Design the cover that closes the outer side of a DN 50 butterfly valve on an outdoor oil tank whenever no hose is connected. The valve's face is 90 mm across with a 50 mm bore, and has four lugs tapped M12 on a 110 mm circle, at 45° to the valve's spindle. A rubber ring of 60 mm bore, 80 mm outside and 5 mm thickness makes the seal; it should be squeezed by a fifth, however hard the bolts are tightened. Behind a leaking valve the cover may see 31 kPa of oil, or a full vacuum while the tank is filled. We need 500 a year.

The squeeze must not depend on the fitter, so the flange lands metal to metal on the valve. The rubber ring lies in a recess of 80 mm diameter and 4 mm depth, which takes it from 5 to 4 mm: 20%.

The disc is 12 mm thick, so 8 mm remain behind the recess. Under full vacuum the stress there is about 1.24 × 0.1 × 40² / 8² = 3 MPa, so strength is no issue. An outside diameter of 140 mm leaves 8 mm of metal beyond each 14 mm bolt hole.

Mild steel S235 is enough, painted except on the seal face. The laser cuts outline and holes from plate; the lathe then only has to cut the recess.

The model, in build123d:

```python
"""Blank flange. Its face at z = 0 lands on the valve."""

from math import cos, radians, sin
from build123d import *

FLANGE_D, FLANGE_T, FLANGE_CIRCLE, FLANGE_HOLE, FLANGE_TURNS = 140, 12, 110, 14, (-45, 45, 135, 225)
VALVE_GASKET, VALVE_RECESS = (60, 80, 5), 4  # the gasket lies in the flange's recess, and the valve is bolted down metal to metal
FLANGE_XYS = [(FLANGE_CIRCLE / 2 * cos(radians(turn)), FLANGE_CIRCLE / 2 * sin(radians(turn))) for turn in FLANGE_TURNS]
ABOVE = (Align.CENTER, Align.CENTER, Align.MIN)

with BuildPart() as flange:
    Cylinder(FLANGE_D / 2, FLANGE_T, align=ABOVE)
    with Locations(*FLANGE_XYS):
        Hole(FLANGE_HOLE / 2)
    Hole(VALVE_GASKET[1] / 2, VALVE_RECESS)

result = flange.part
```
